Two upright rods, 80 mm apart, guide the carriage of a wafer lift through 50 cassettes a day, so 400 rods a year are needed. Each stands between a base plate and a top plate whose facing sides are 274.5 mm apart, in 12 mm H7 seats 8 mm deep below and 10 mm deep above; a 5.5 mm hole runs on down from the lower seat, and a set screw bears on the rod from the side in the upper one. A long ball bush for 12 mm shafts runs on it with grease, in room air, and puts 50 N each way on points 40 mm apart.

Balls roll straight on the rod, and on soft steel they would wear tracks. I therefore take hardened shafting, bought ground to 12 mm h6, which suits the bush and slides into the H7 seats. Only sawing, facing, chamfering and tapping remain.

The seats and the gap add up to 292.5 mm. At 292 mm the rod stands on the bottom of its lower seat and keeps 0.5 mm free above, so a slightly long rod can't force the plates apart.

An M5 thread, 10 mm deep in the soft core, lets a screw from below pull the rod down into its seat. The upper end stays plain for the set screw. Chamfers of 0.4 mm help both ends into their seats and spare the bush's wipers.

Strength is no issue: 50 N × 40 mm = 2 N m on a section of 170 mm³ is 12 MPa.

The part in OpenSCAD (millimetres):

```openscad
// Guide rod.

$fn = 96;

PITCH = 0.8;  // M5
LEAD_IN = 0.4;
ROD_D = 12;
ROD_TAP = [5, 10];
ROD_L = 292;
eps = 0.01;


module drill(d, depth) {
    translate([0, 0, -eps])
        cylinder(d = d, h = depth + eps);
}


// Blind threads, with the core hole three pitches deeper.
module tap(m, depth) {
    drill(m, depth);
    drill(m - PITCH, depth + 3 * PITCH);
}


module rod() {
    rotate_extrude()
        polygon([
            [0, 0],
            [ROD_D / 2 - LEAD_IN, 0],
            [ROD_D / 2, LEAD_IN],
            [ROD_D / 2, ROD_L - LEAD_IN],
            [ROD_D / 2 - LEAD_IN, ROD_L],
            [0, ROD_L]
        ]);
}


difference() {
    rod();
    tap(ROD_TAP[0], ROD_TAP[1]);
}
```
